Joins two Ø16 shafts end to end in the lift drive of a rack carrier, 80 a year.

- The shafts are in line, with a 2 mm gap between their ends.
- Each has a 5 × 5 × 22 parallel key, round-ended, centred 15 mm from the shaft's end. It stands 2 mm proud.
- Torque is 8.5 Nm at 600 rpm in normal lifting, either way, and 29 Nm if one end of the lift jams.
- At least part of the joint turns inside a guard tube with a 41 mm bore.
- It mustn't creep along the shafts, and must come off with hand tools.

With the shafts in line, a rigid sleeve is enough. I turn it from C45 bar, Ø32 × 60, so each shaft sits 29 mm deep and its key is covered completely. Inside the guard tube, 4.5 mm stays free all round.

The bore is reamed to 16 mm and one 5 mm keyway is broached right through, which lines up both keys in a single stroke. In a jam, 29 Nm at 8 mm radius puts 3.6 kN on a key flank of 17 × 2 mm, or 107 MPa; C45 bears that.

Two M6 set screws, 16 mm either side of the middle, stop the sleeve from creeping. They enter opposite the keyway, where the wall is a full 8 mm and gives the thread its length. Chamfers of 0.5 mm at bore and rim help it onto the shafts.

CAD program (build123d, mm):

```python
"""Coupling."""

from build123d import *

CUT = Mode.SUBTRACT
STANDING = (Align.CENTER, Align.CENTER, Align.MIN)
SIDES = (1, -1)
LEAD_IN = 0.5
SHAFT_D = 16
SHAFT_KEY = (5, 10.3)
COUPLING_D, COUPLING_L, SET_SCREW_X = 32, 60, 16


def block(x, y, z, mode=Mode.ADD):
    with Locations((sum(x) / 2, sum(y) / 2, sum(z) / 2)):
        Box(abs(x[1] - x[0]), abs(y[1] - y[0]), abs(z[1] - z[0]), mode=mode)


def rods(d, levels, points=((0, 0),), mode=Mode.ADD, on=Plane.XY):
    with Locations(*[on.location * Pos(x, y, min(levels)) for x, y in points]):
        Cylinder(d / 2, abs(levels[1] - levels[0]), align=STANDING, mode=mode)


def bores(d, levels, points=((0, 0),), on=Plane.XY):
    rods(d, levels, points, CUT, on)


def turned(*outline, mode=Mode.ADD):
    """Revolves an outline of (radius, z) about Z."""
    with BuildSketch(Plane.XZ) as section:
        Polygon(*outline, align=None)
    revolve(section.sketch, Axis.Z, mode=mode)


def keyway(key, levels, way=1):
    block((0, way * key[1]), (-key[0] / 2, key[0] / 2), levels, CUT)


r, bore, end = COUPLING_D / 2, SHAFT_D / 2, COUPLING_L / 2
with BuildPart() as part:
    turned((bore + LEAD_IN, -end), (r - LEAD_IN, -end), (r, LEAD_IN - end), (r, end - LEAD_IN), (r - LEAD_IN, end), (bore + LEAD_IN, end), (bore, end - LEAD_IN), (bore, LEAD_IN - end))
    keyway(SHAFT_KEY, (-end, end))
    bores(6, (-r, 0), [(0, s * SET_SCREW_X) for s in SIDES], Plane.YZ)

result = part.part
```
